Top closure of an espresso machine's brewing chamber, which also carries the drive. Frame in mm: z up the chamber's axis, 0 at the cylinder's rim as it waits.

- Cylinder: bore 43.5, narrowing 0.55° a side; rises until its rim is at z 74.
- Screen: 41 across, 0.25 thick, coffee side at z 50, holes in rings of radius 6.5, 10.4, 14.3 and 18.2; one central countersunk 3.5 screw, in a dimple 6.4 across and 0.6 deep.
- Chamber seal: O-ring 37 × 3.5.
- Guide rods: 12 mm, at x −40, y ±24, up to z 100.
- Lifting screw: M12 at x −40, y 0; its 24 mm thrust washer bears at z 100.
- Motor: underside z 113, 3.5 screws at x −18, y ±23.
- Chassis wall: x −57, 3.5 screws at y ±12.5, z 75.75.
- Outlet valve: M6 × 12, at x 0, y 9, seat z 103.

Water at 95 °C and up to 15 bar pushes up with 2.2 kN; the lifting screw pulls down as much. 200,000 a year.

Hot water under pressure and a steady load call for PPS-GF40. It is moulded with jaws for the seal's groove; the rod seats are then reamed and the outlet tapped in one jig, so that they stay parallel.

The piston tapers like the bore, so at full stroke the gap is about 0.22 mm a side below the bore's lead-in. The groove squeezes the O-ring by 16 to 18%.

The piston is hollow from above, to keep its walls even. Its floor is 4.7 mm thick, and 3.5 mm under the drain grooves behind the screen: 0.75 × 1.5 × 16.7² / 3.5² = 26 MPa. This takes the floor's edge as clamped. With a sharp corner at the hollow's bottom, the wall that clamps it would be only 2.0 mm thick behind the seal's groove, and the edge moment of 1.5 × 16.7² / 8 = 52 N·mm per mm could bend it with 6 × 52 / 2.0² = 78 MPa. PPS-GF40 breaks at about 100 MPa when this hot, so that is too much for a load that returns with every cup. So the corner has a 5 mm chamfer at 45°. The groove's upper corner lies 2.0 mm above the hollow's bottom and 2.0 mm from its wall, so the shortest way from there to the chamfer is 5 / √2 = 3.5 mm, and the stress 6 × 52 / 3.5² = 25 MPa, no more than in the floor.

Push and pull are 40 mm apart, which makes 89 N·m. Ribs 3.4 mm thick and 26 mm high tie the screw's boss and the rod seats to the piston's tube, and the seats are 26 mm long to pass this moment to the rods.

A 51 mm flange at z 74 stops the cylinder. Two posts lift the motor to z 113.

CAD program (CadQuery, mm):

```python
"""Brew head."""

from math import radians, tan
import cadquery as cq

DRAFT = 0.55
PILOT = 2.8
BOSS = 7.5
CHASSIS_IN = 57
PLATE = 3.5
PISTON_Z = 50
HEAD_Z = 74
HEAD_TOP = 100
SCREW_X = -40
ROD_Y = (-24, 24)
ROD = 12
MOUNT_Y, DRIVE_EARS, DRIVE_Z, OUTLET_Y = (-12.5, 12.5), [(-18, -23), (-18, 23)], 113, 9
SCREEN_T = 0.25
DIMPLE = 6.4
DIMPLE_H = 0.6
DRAINS = (6.5, 10.4, 14.3, 18.2)  # radii of the grooves under a screen's holes
GROOVE = 4.2
PISTON_SEAL = (PISTON_Z + 4.8, 18.7)


def post(at, d, to, draft=DRAFT):
    """A round boss of diameter d at a point, drafted toward the level to."""
    rise = to - at[2]
    top = d / 2 - abs(rise) * tan(radians(draft))
    return cq.Solid.makeCone(d / 2, top, abs(rise), cq.Vector(*at), cq.Vector(0, 0, rise))


def hole(at, d, to):
    """A hole of one size all along."""
    return cq.Workplane("XY", origin=at).circle(d / 2).extrude(to - at[2])


def rib(a, b, thick, z0, z1):
    """A drafted rib from a to b in plan, rooted at z0."""
    a, b = cq.Vector(*a, z0), cq.Vector(*b, z0)
    plane = cq.Plane(origin=(a + b) * 0.5, xDir=b - a, normal=(0, 0, z1 - z0))
    return cq.Workplane(plane).rect((b - a).Length, thick).extrude(abs(z1 - z0), taper=DRAFT)


def turned(*profile):
    """Revolves (radius, z) corners about the z axis."""
    return cq.Workplane("XZ").polyline(profile).close().revolve(360, (0, 0, 0), (0, 1, 0))


face = PISTON_Z + SCREEN_T

# Piston with its seal groove
seal_z, root = PISTON_SEAL
head = cq.Workplane(obj=post((0, 0, HEAD_Z), 43.05, face)).cut(
    turned(
        (root, seal_z - GROOVE / 2),
        (23, seal_z - GROOVE / 2),
        (23, seal_z + GROOVE / 2),
        (root, seal_z + GROOVE / 2),
    )
)

# Tube, plate and the screw's boss
plate = (
    cq.Workplane("XY")
    .box(CHASSIS_IN - 11, 70, PLATE, centered=(False, True, False))
    .edges("|Z")
    .fillet(6)
    .translate((-CHASSIS_IN, 0, HEAD_Z))
)
head = (
    head.union(post((0, 0, HEAD_Z), 42.65, HEAD_TOP, draft=1))
    .union(cq.Workplane("XY", origin=(0, 0, HEAD_Z)).circle(51 / 2).extrude(PLATE))
    .union(plate)
    .union(post((SCREW_X, 0, HEAD_Z), 21, HEAD_TOP, draft=1))
)

# Ribs that tie the rod guides and the screw's boss to the tube
head = head.union(rib((SCREW_X, ROD_Y[0]), (SCREW_X, ROD_Y[1]), 3.4, HEAD_Z, HEAD_TOP))
for y in (*ROD_Y, 0):
    end = cq.Vector(SCREW_X, y).normalized() * 18
    head = head.union(rib((SCREW_X, y), (end.x, end.y), 3.4, HEAD_Z, HEAD_TOP))

# Rod guides
for y in ROD_Y:
    head = head.union(post((SCREW_X, y, HEAD_Z), 19.8, HEAD_TOP, draft=1))
    head = head.cut(hole((SCREW_X, y, HEAD_Z), ROD + 0.05, HEAD_TOP))

# Drive ears
for x, y in DRIVE_EARS:
    head = (
        head.union(post((x, y, HEAD_Z), 8.2, DRIVE_Z))
        .cut(post((x, y, HEAD_Z), 4, HEAD_TOP))
        .cut(post((x, y, DRIVE_Z), PILOT, HEAD_TOP))
    )

# Screw bosses that lie in the middle plane of the plate and open at its edge
for y in MOUNT_Y:
    at = (-CHASSIS_IN, y, HEAD_Z + PLATE / 2)
    pilot = cq.Solid.makeCone(
        PILOT / 2, PILOT / 2 - 12 * tan(radians(DRAFT)), 12, cq.Vector(*at), cq.Vector(1, 0, 0)
    )
    head = head.union(cq.Workplane("YZ", origin=at).circle(BOSS / 2).extrude(14.5)).cut(pilot)

# Bores of the screw's boss and the tube, and the post for the screen's screw
hollow = cq.Workplane(obj=post((0, 0, HEAD_TOP), 34.3, face + 4.7))
hollow = hollow.edges("<Z").chamfer(5)  # thickens the wall behind the seal's groove
head = (
    head.cut(post((SCREW_X, 0, HEAD_Z), 13.2, HEAD_TOP))
    .cut(hollow)
    .union(post((0, 0, face + 4), 7.2, face + 16))
)

# The drained seat of the screen and its countersunk screw
for r in DRAINS:
    head = head.cut(
        turned((r - 1, face), (r + 1, face), (r + 0.9, face + 1.2), (r - 0.9, face + 1.2))
    )
for side in (-1, 1):
    head = head.cut(rib((0, side * DRAINS[0]), (0, side * DRAINS[-1]), 2.6, face, face + 1.2))
r, floor = DIMPLE / 2 + 0.05, face + DIMPLE_H
head = head.cut(
    turned((0, face), (r + DIMPLE_H, face), (r, floor), (r - 0.45, floor), (0, floor + r - 0.45))
).cut(post((0, 0, face), PILOT, face + 14))

# Outlet
head = (
    head.union(post((0, OUTLET_Y, face + 4), 12, HEAD_TOP + 3))
    .cut(post((0, OUTLET_Y, HEAD_TOP + 3), 4.8, face + 4))
    .cut(hole((0, OUTLET_Y, face), 2.4, face + 4))
    .cut(hole((0, OUTLET_Y, HEAD_TOP + 3), 5, HEAD_TOP - 14))
    .cut(hole((0, OUTLET_Y, HEAD_TOP + 3), 6, HEAD_TOP - 11))  # M6 for the coffee valve
)

result = head
```
